- Gives a robot's gripping finger its hold on a part. Each finger has two pads: one across it, centred 54.7 mm from the tip, and one along it, centred 31.2 mm from the tip. One shape should serve both.
- Finger: plastic, 11 mm thick. Its face is 38.4 wide at 58.7 mm from the tip and tapers evenly to 2 mm at the tip.
- The pads must stand slightly proud of the finger, and meet those of the opposite finger when shut.
- Closing force: 94 N, which may fall on one pad.
- Each finger carries up to 24.5 N along its face, by friction.
- Parts may be oily. Worn pads are replaced by the user.
- 1,200 a year.

Holding 24.5 N with 94 N of closing force needs a friction coefficient of 0.26. Dry rubber gives well over that; oil will cut it, so oily parts have to be tried. NBR at least doesn't swell in oil.

The pad is a strip 29 × 9 mm with round ends. Lengthwise, its outer end lies 16.7 mm from the tip, where the finger is only 12 mm wide; the round end fits there and square corners would come close to the edge. Crosswise, the finger is 33 mm wide at the pad's narrower side, so the same shape fits. If one pad takes the full force, the pressure is 94 / 244 = 0.39 MPa.

It is 1.5 mm thick: most of that can sit in a pocket, which holds it sideways, while the rest stands out to grip. It is laser cut from sheet and glued in.

CAD program (CadQuery, mm):

```python
"""Grip pad."""

import cadquery as cq

PAD = (29, 9, 1.5)

result = cq.Workplane("XY").slot2D(PAD[0], PAD[1]).extrude(PAD[2])
```
